Clamps a bearing on the output hub of a robot's leg drive, and carries the ring that the joint's angle sensor reads.

- Datum: the bearing's inner ring face, z = 0. It may be touched only between 40 and 47 mm diameter.
- Hub: male thread M40 x 1, from z = 1.5 to 8.35.
- A gear cup turns with the hub from z = 8.5; stay clear of it.
- Sensor ring: 52 mm bore, 57 mm outside, 5 mm wide, and it must sit from z = 2 to 7. It is glued on last.
- Tightened to 120 N m to bed it, slackened, then set to 80 N m. It must not work loose under reversing shocks.
- Runs in grease, behind a seal.
- 6 needed a year.

The thread is short, so I choose 7075-T6. The nut is turned, bored and threaded, then parted off.

It is 7.5 mm high, which engages 6 mm of thread, six turns, and stays 1 mm short of the gear cup. A 1 mm raised face, 47 mm across, presses on the inner ring alone. Above it a thin collar locates the sensor ring at z = 2, on a seat of 51.96 mm.

Four 3.2 mm holes, 4 mm deep, take a pin spanner. On a 46 mm circle they leave about 1.4 mm of metal on either side.

Against loosening there are three radial M3 threads at z = 4.5 for brass-tipped set screws. The wall is 6 mm thick, so 5 mm screws end up below the surface, and the sensor ring then shuts them in. They stand at 45, 165 and 285°, between the spanner holes.

CAD program (build123d, mm):

```python
"""Ring nut."""

import math
from dataclasses import dataclass
from build123d import *

PITCH = {2.5: 0.45, 3: 0.5, 4: 0.7, 5: 0.8, 6: 1.0}
TAP_DRILL = {2.5: 2.05, 3: 2.5, 4: 3.3, 5: 4.2, 6: 5.0}
PLAY = 0.04  # comes off a pilot or pin that slides into its bore
LEAD = 0.5  # lead-in chamfer
ROLLER_Z = 7
ROLLER_GRIP = 4
SPLINE_GRIP = 3
SHIM_T = 0.15
RING_NUT_H = 7.5
NUT_COLLAR = 2
NUT_LOCKS = (45, 165, 285)
NUT_LOCK_Z = 4.5
ENCODER_T = 2.5
ENCODER_W = 5
ENCODER_GAP = 0.5
READER_L = 13.5


@dataclass
class Drive:
    prefix: str  # of its pieces' names
    d: float  # housing
    pilot: float
    pcd: float
    hub_d: float
    hub_pcd: float
    hub_shim: float
    seal_d: float
    bore: float  # crossed roller bearing with a one-piece outer ring
    roller_d: float
    roller_w: float
    race: float
    shoulder: float
    spline_d: float  # strain wave reducer, cup component set
    spline_w: float
    spline_pcd: float
    spline_pd: float
    screw: int
    cup_h: float
    cup_room: float
    cup_bore: float
    cup_pcd: float
    cup_screw: int
    boss_d: float
    boss_h: float
    wave_hub: float
    wave_rise: float
    shaft: float  # motor
    key: float
    motor_l: float
    rated: float  # N m
    peak: float

    def __post_init__(self):
        self.roller_top = ROLLER_Z + self.roller_w
        self.rim = self.roller_top - ROLLER_GRIP
        self.ledge = self.d - 2 * READER_L  # the bore that the encoder's reader is flush with
        self.nut_d = self.ledge - 2 * (ENCODER_GAP + ENCODER_T)
        self.reader_z = self.roller_top + NUT_COLLAR + ENCODER_W / 2
        self.cup_z = self.roller_top + RING_NUT_H + 1
        self.spline_z = self.cup_z + self.cup_h
        self.spline_top = self.spline_z + self.spline_w
        self.carrier_top = self.spline_z + SPLINE_GRIP
        self.wave_top = self.spline_top + self.wave_rise
        self.foot = self.cup_z + 4.5 if self.d > self.spline_d else None  # a carrier that is slimmer than its housing has a foot with screws of its own


LIFT = Drive("", d=85, pilot=56, pcd=75, hub_d=50, hub_pcd=38, hub_shim=SHIM_T, seal_d=58, bore=40, roller_d=65, roller_w=10, race=53, shoulder=47,
             spline_d=85, spline_w=10, spline_pcd=75, spline_pd=63.5, screw=4, cup_h=21.8, cup_room=67, cup_bore=20, cup_pcd=30, cup_screw=6, boss_d=40, boss_h=5.3,
             wave_hub=25.1, wave_rise=5.2, shaft=11, key=4, motor_l=38, rated=67, peak=176)
DOWN = (Align.CENTER, Align.CENTER, Align.MAX)
X, Y, Z = Vector(1, 0, 0), Vector(0, 1, 0), Vector(0, 0, 1)


def spot(at, out=Z, along=None):
    """A place whose z points along out."""
    out = Vector(out).normalized()
    return Location(Plane(Vector(at), x_dir=along or (Y if abs(out.X) > 0.999 else X - out * out.X), z_dir=out))


def top(points, z):
    return [Pos(u, v, z) for u, v in points]


def polar(r, angle, centre=(0, 0)):
    return centre[0] + r * math.cos(math.radians(angle)), centre[1] + r * math.sin(math.radians(angle))


def ring(pcd, count, start=0, centre=(0, 0)):
    return [polar(pcd / 2, start + 360 * k / count, centre) for k in range(count)]


def drill(places, d, depth):
    with Locations(*places):
        Cylinder(d / 2, depth, align=DOWN, mode=Mode.SUBTRACT)


def tap(places, size, depth, through=False):
    """A thread at its major diameter; a blind one has three pitches of tap drill under it."""
    drill(places, size, depth)
    if not through:
        drill(places, TAP_DRILL[size], depth + 3 * PITCH[size])


def section(points):
    """Half the section of a round piece, as (radius, z); a third number chamfers that corner."""
    with BuildSketch(Plane.XZ) as shape:
        with BuildLine():
            Polyline(*[p[:2] for p in points], close=True)
        make_face()
        for r, z, size in (p for p in points if len(p) > 2):
            chamfer(shape.vertices().sort_by_distance((r, z, 0))[0], size)
    return shape.sketch


def nut_locks(r):
    return [spot((*polar(r, angle), NUT_LOCK_Z), polar(1, angle)) for angle in NUT_LOCKS]


k = LIFT

glued = (k.nut_d - PLAY) / 2
with BuildPart() as part:
    revolve(section([(k.bore / 2, 0), (k.shoulder / 2, 0), (k.shoulder / 2, 1), (glued + 1, 1), (glued + 1, NUT_COLLAR), (glued, NUT_COLLAR),
                     (glued, RING_NUT_H, LEAD), (k.bore / 2, RING_NUT_H)]), Axis.Z)
    drill(top(ring((k.bore + k.nut_d) / 2, 4), RING_NUT_H), 3.2, 4)  # for a pin spanner
    tap(nut_locks(k.nut_d / 2), 3, (k.nut_d - k.bore) / 2 + 1, through=True)

result = part.part
```
